We need the left side of the vacuum chamber of an electron beam printer. Take the rear face of its front frame as depth 0 and the top of its floor plate as height 0.

The wall meets the frame at depth 0, the floor at height 0 and the roof's underside at 1245 mm. The back wall butts on its inner face between 830 and 860 mm, where the chamber ends. Cage posts stand 80 mm outside the inner face.

Air presses on it with 101 kPa. Keep the stress under 100 MPa. It also has to stop X-rays from a 60 kV beam. Two hinge pads sit outside, 0 to 80 mm deep, centred 243 and 983 mm up. The 650 kg door loads each with about 6 kN sideways. Two ribs and a water pipe are welded outside. No shaft, pipe or cable passes through this wall. Twelve a year.

Air pressure decides the thickness. Leaving out the ribs, I take the wall as a plate clamped at its edges, 830 mm across and 1245 mm high. At 30 mm it sees about 35 MPa (0.45 × 0.101 × (830/30)²). At 15 mm it would be 139 MPa, over the limit of 100. The 30 mm also stops 60 kV X-rays and gives the hinge pads a stiff base.

The material is 304 plate, because it welds well and stays clean in vacuum without a coating. Plasma cuts the blank, and its edges are milled to 860 × 1245 mm, so that the weld gaps are even. The wall runs the full 860 mm to the chamber's rear, and the back wall fits against its inner face.

It stays a plain plate. With nothing passing through, it needs no seal face or bore, and so no machining of its own after welding.

The part in CadQuery (millimetres):

```python
"""Chamber left wall, in the printer's coordinates: depth 0 is y = 50, height 0 is z = 905, the inner face is x = -560."""

import cadquery as cq

CHAMBER_X, CHAMBER_Y, CHAMBER_Z = 590, (10, 910), (865, 2190)  # half width, depth and height outside
WALL, SLAB = 30, 40  # chamber walls; roof, floor, front frame and door
INSIDE_X = CHAMBER_X - WALL
INSIDE_Z = (CHAMBER_Z[0] + SLAB, CHAMBER_Z[1] - SLAB)
SHELL_Y = (CHAMBER_Y[0] + SLAB, CHAMBER_Y[1])  # behind the front frame

wall = cq.Workplane("XY", origin=(-CHAMBER_X, SHELL_Y[0], INSIDE_Z[0])).box(
    WALL, SHELL_Y[1] - SHELL_Y[0], INSIDE_Z[1] - INSIDE_Z[0], centered=False
)

result = wall
```
